A bench lamp needs a shade that throws light on the work and keeps the bulb out of the user's eyes. Depths are from the outside of its closed end.

- It hangs on a lampholder skirt 28.5 mm in diameter, clamped by a ring 38 mm across that needs a flat seat.
- The bulb's globe is 60 mm in diameter, centred on the axis at 79 mm depth. All of it must stay inside.
- With the light pointing down, the user's side must hide the bulb from eyes up to 25° below the shade's edge.
- The user pushes the lamp about by this part, so no edge may be sharp.
- It hangs at the end of a long arm held by friction: at most 220 g.
- Dry workshop, with chips and oily hands. One per lamp, 2,000 a year.

The shade is a cone spun from 0.6 mm DC01 steel, which needs only a former at this number. It opens at 12.5° a side from a 58 mm crown with an 8 mm inside radius. That leaves about 15 mm round the globe and a flat wide enough for the ring. The hole is 29 mm.

Cut square at 124 mm, it would hide the bulb only to 15°. Cutting the rim at 18° takes the deep side to about 145 mm and gives 28°, without the weight of a deeper shade all round. The globe still sits about 13 mm inside the rim's plane.

The thin edge is rolled into a 3.6 mm bead with a 2.4 mm hollow for a wire. This makes it safe to hold and stiffens the rim, which measures 127 by 121 mm. The shade comes to about 190 g. It is stove enamelled, white inside.

The model, in CadQuery:

```python
"""Shade."""

from math import cos, radians, sin, sqrt, tan
import cadquery as cq

HOLDER_HOLE = 29  # B22d shade hole
SHADE_T, CROWN_R, CROWN_FILLET, CONE_ANGLE = 0.6, 29, 8, 12.5  # inside sizes
SHADE_L, RIM_SLANT, BEAD_R = 124, 18, 1.8
RIM_WIRE_D = 2 * (BEAD_R - SHADE_T)


def shade_cup(grow, depth):
    """The solid cone inside the shade, or grow further out; the crown's outer face is z = 0."""
    slope, top = tan(radians(CONE_ANGLE)), SHADE_T - grow
    radius = CROWN_R + grow / cos(radians(CONE_ANGLE))
    return (
        cq.Workplane("XZ")
        .polyline([(0, top), (radius + slope * top, top), (radius + slope * depth, depth), (0, depth)])
        .close()
        .revolve(360, (0, 0, 0), (0, 1, 0))
        .edges("<Z")
        .fillet(CROWN_FILLET + grow)
    )


def rim_plane():
    slant = radians(RIM_SLANT)
    return cq.Plane(origin=(0, 0, SHADE_L), xDir=(cos(slant), 0, sin(slant)), normal=(-sin(slant), 0, cos(slant)))


def make_shade_shell():
    """The spun cone, trimmed on the slant at the bead's middle."""
    beyond_rim = cq.Workplane(rim_plane()).rect(4 * SHADE_L, 4 * SHADE_L).extrude(2 * SHADE_L)
    holder_hole = cq.Workplane("XY").circle(HOLDER_HOLE / 2).extrude(2 * SHADE_T, both=True)
    return (
        shade_cup(SHADE_T, 1.5 * SHADE_L)
        .cut(shade_cup(0, 2 * SHADE_L))
        .cut(beyond_rim)
        .cut(holder_hole)
    )


def rim_path():
    """The bead's middle: an oval of four arcs round the slanted rim."""
    # the slanted plane cuts the cone through the bead's middle in an ellipse
    slope, slant = tan(radians(CONE_ANGLE)), radians(RIM_SLANT)
    radius = CROWN_R + (BEAD_R + SHADE_T / 3) / cos(radians(CONE_ANGLE)) + slope * SHADE_L
    high = radius / (cos(slant) - slope * sin(slant))
    low = -radius / (cos(slant) + slope * sin(slant))
    half_x, x = (high - low) / 2, (high + low) / 2
    half_y = radius * cos(slant) / sqrt(cos(slant) ** 2 - (slope * sin(slant)) ** 2)

    shift = (half_x - half_y) / (2 - sqrt(2))
    ends, sides = half_x - shift, half_y + shift
    dx, dy = sides * sin(radians(45)), ends * sin(radians(45))  # where the arcs meet
    return (
        cq.Workplane(rim_plane())
        .moveTo(x + dx, -dy)
        .threePointArc((x + half_x, 0), (x + dx, dy))
        .threePointArc((x, half_y), (x - dx, dy))
        .threePointArc((x - half_x, 0), (x - dx, -dy))
        .threePointArc((x, -half_y), (x + dx, -dy))
        .wire()
    )


path = rim_path()

# the edge is rolled over the rim wire and ends near the wall
gap_middle = (BEAD_R * cos(radians(205)), BEAD_R * sin(radians(205)))
bead_profile = (
    cq.Sketch()
    .circle(BEAD_R)
    .circle(RIM_WIRE_D / 2, mode="s")
    .push([gap_middle])
    .rect(2 * BEAD_R, 0.2, 205, mode="s")
    .reset()
    .clean()
)
bead_plane = cq.Plane(
    origin=path.val().positionAt(0),
    xDir=rim_plane().zDir,
    normal=path.val().tangentAt(0),
)
bead = cq.Workplane(bead_plane).placeSketch(bead_profile).sweep(path, transition="transformed")

result = make_shade_shell().union(bead)
```
